- Joins a welding torch to a robot's tool face and keeps the welding voltage, about 100 V at most, out of the robot.
- Robot side: a steel flange, 80 mm across, which turns and stands 2 mm out of the wrist's fixed bearing cover, 83 mm inside and 138 mm outside; six M4 threads on a 56 mm circle from 0°; a 4 mm dowel on a 72 mm circle at 60°, standing 6 mm proud.
- Torch side: a metal body, 88 mm across, with a 44 mm pilot 3 mm long; six M4 screws on a 74 mm circle from 30°, which reach 8 mm into this part; a 4 mm pin, 4 mm long, on the same circle at 0°.
- The torch's cable joint passes the middle, 30 mm across.
- A 4 mm gauge pin must fit the rim at 60°, to set the axis to zero.
- Tilting moment up to 48 N m; hot, with spatter.
- 400 a year.

No screw may bridge the two metal sides, so each side gets its own set. I keep the two metal faces 12 mm apart. The robot-side heads sit on 6 mm of material in 7.5 mm counterbores and end 2 mm below the torch's face. The torch screws stop 4 mm short of the robot's flange. Both gaps are ample for 100 V.

Phenolic laminate stands the heat and takes threads. At 48 N m the worst torch screw pulls 4 × 48 / (6 × 0.074) = 430 N. Over 8 mm of M4 thread that is about 430 / (π × 4 × 8 / 2) = 9 MPa in shear.

A recess, 80 mm across and 1.5 mm deep, centres the ring on the robot's flange, and its 44 mm bore centres the torch. The recess is no deeper, so that its lip turns 0.5 mm clear of the fixed bearing cover. The pin holes are 4.1 mm, so they only clock the parts. The ring is turned from 15 mm laminated sheet, so that the torch's threads cross the layers; in rolled tube they would run along the layers and could split them. After turning, the face holes are milled, and the gauge hole in the rim is drilled in a jig.

CAD program (build123d, mm):

```python
"""Insulating flange."""

import math
from typing import NamedTuple
from build123d import *

STOCK = 3  # machining stock on castings
LEAD_IN = 0.5
PITCH = {3: 0.5, 4: 0.7, 5: 0.8, 6: 1, 8: 1.25, 10: 1.5, 12: 1.75, 16: 2}
TAP_DRILL = {3: 2.5, 4: 3.3, 5: 4.2, 6: 5, 8: 6.8, 10: 8.5, 12: 10.2, 16: 14}
CLEAR = {3: 3.4, 4: 4.5, 5: 5.5, 6: 6.6, 8: 9, 10: 11, 12: 13.5, 16: 18}
X, Y, Z = Vector(1, 0, 0), Vector(0, 1, 0), Vector(0, 0, 1)


def face(out, x=0, y=0, z=0):
    """The plane through (x, y, z) that looks along out."""
    return Plane((x, y, z), Y if out.X else X, out)


def radial(plane, r, angle, z):
    """The plane that looks outward from the axis of another, at radius r and height z."""
    return Plane(plane.location * Rot(0, 0, angle) * face(X, r, 0, z).location)


def spaced(count, first=0):
    return [first + 360 * k / count for k in range(count)]


def bolt_circle(d, angles):
    return [(d / 2 * math.cos(math.radians(a)), d / 2 * math.sin(math.radians(a))) for a in angles]


def profile(*points):
    """Half a section in (r, z), to be revolved about z; a third number rounds that corner."""
    with BuildSketch() as sketch:
        Polygon(*[p[:2] for p in points], align=None)
        for r, z, radius in (p for p in points if len(p) > 2):
            fillet(sketch.vertices().sort_by_distance((r, z, 0))[0], radius)
    return Plane.XZ * sketch.sketch.face()


def turned(*points, on=Plane.XY):
    return on * Solid.revolve(profile(*points), 360, Axis.Z)


class Holes(NamedTuple):
    """A pattern of holes in a face. kind: "tap", "tap through", "drill", "point" (it ends in the drill's cone), "ream", "bore"
    or "spot" (a flat seat that opens upward by above)."""
    on: Plane
    at: list
    d: float
    depth: float
    kind: str = "drill"
    above: float = 0
    fine: float = 0  # the pitch of a fine thread

    @property
    def pitch(self):
        return self.fine or PITCH[self.d]

    @property
    def core(self):
        return self.d - self.fine if self.fine else TAP_DRILL[self.d]

    @property
    def drilled(self):
        return self.depth + 3 * self.pitch if self.kind == "tap" else self.depth

    def solids(self):
        r = self.d / 2
        edge = [(r, self.above), (r, -self.depth)]
        if self.kind == "tap":
            edge += [(self.core / 2, -self.depth), (self.core / 2, -self.drilled)]
        tool = turned((0, self.above), *edge, (0, -self.drilled - 0.3 * self.d * (self.kind == "point")))
        return [place * tool for place in self.places()]

    def places(self, lift=0):
        return [self.on.location * Pos(u, v, lift) for u, v in self.at]


def machine(features):
    """Cuts the features from the part that is being built: flats and seats first, then the holes."""
    for feature in features.values():
        if not isinstance(feature, Holes):
            add(feature.solids(), mode=Mode.SUBTRACT)
    for spot in (True, False):
        holes = [s for f in features.values() if isinstance(f, Holes) and (f.kind == "spot") == spot for s in f.solids()]
        if holes:
            add(holes, mode=Mode.SUBTRACT)


J6_SEAL = (80, 90, 4)


def zero_mark(on, depth=5):
    """One of the two holes that line up across a joint at its zero, and take the pins of the mastering gauge."""
    return Holes(on, [(0, 0)], 4, depth, "ream")


def spot_faces(holes, d, above=STOCK + 1):
    return Holes(holes.on, holes.at, d, 0, "spot", above)


class Stepped(NamedTuple):
    """A turned shape: steps (diameter, from, to) outside and inside, in rising order; every edge that stands out is broken."""
    outside: list
    inside: list = []
    edge: float = LEAD_IN
    mouths: tuple = (0, 0)  # radii that flare the lower and the upper end of the bore

    def points(self):
        low, high = self.outside[0][1], self.outside[-1][2]
        bore = [(d / 2, z) for d, *zs in self.inside for z in zs][::-1] or [(0, high), (0, low)]
        corners, points = [Vector(*p) for p in [(d / 2, z) for d, *zs in self.outside for z in zs] + bore], []
        flares = dict(zip((len(corners) - 1, len(corners) - len(bore)), self.mouths))
        for k, (before, here, after) in enumerate(zip(corners[-1:] + corners, corners, corners[1:] + corners[:1])):
            size = min(self.edge, (here - before).length / 2.5, (after - here).length / 2.5)
            convex = here.X and (here - before).cross(after - here).Z > 0
            broken = [here + (p - here).normalized() * size for p in (before, after)] if convex else [here]
            points += [(here.X, here.Y, flares[k])] if flares.get(k) else [(p.X, p.Y) for p in broken]
        return points


TOOL_PIN_AT = 60
FLANGE_D = J6_SEAL[0]
TOOL_BOLTS = bolt_circle(56, spaced(6))
TOOL_PIN = bolt_circle(72, [TOOL_PIN_AT])
TORCH_D, INSULATOR_T, SENSOR_PILOT, SENSOR_BOLTS, SENSOR_PIN = 88, 12, 44, bolt_circle(74, spaced(6, 30)), bolt_circle(74, [0])
INSULATOR = Stepped([(TORCH_D, -1.5, INSULATOR_T)], [(FLANGE_D, -1.5, 0), (SENSOR_PILOT, 0, INSULATOR_T)])
INSULATOR_HOLES = Holes(face(Z, z=6), TOOL_BOLTS, CLEAR[4], 7)
INSULATOR_CUTS = {
    "seats": spot_faces(INSULATOR_HOLES, 7.5, INSULATOR_T - 6),
    "holes": INSULATOR_HOLES,
    "sensor holes": Holes(face(Z, z=INSULATOR_T), SENSOR_BOLTS, 4, INSULATOR_T + 1, "tap through"),
    "pin hole": Holes(face(Z, z=INSULATOR_T), TOOL_PIN, 4.1, INSULATOR_T + 1),
    "sensor pin hole": Holes(face(Z, z=INSULATOR_T), SENSOR_PIN, 4.1, 5),
    "J6 zero hole": zero_mark(radial(Plane.XY, TORCH_D / 2, TOOL_PIN_AT, INSULATOR_T / 2), 3.5),
}

with BuildPart() as flange:
    revolve(profile(*INSULATOR.points()), Axis.Z)
    machine(INSULATOR_CUTS)

result = flange.part
```
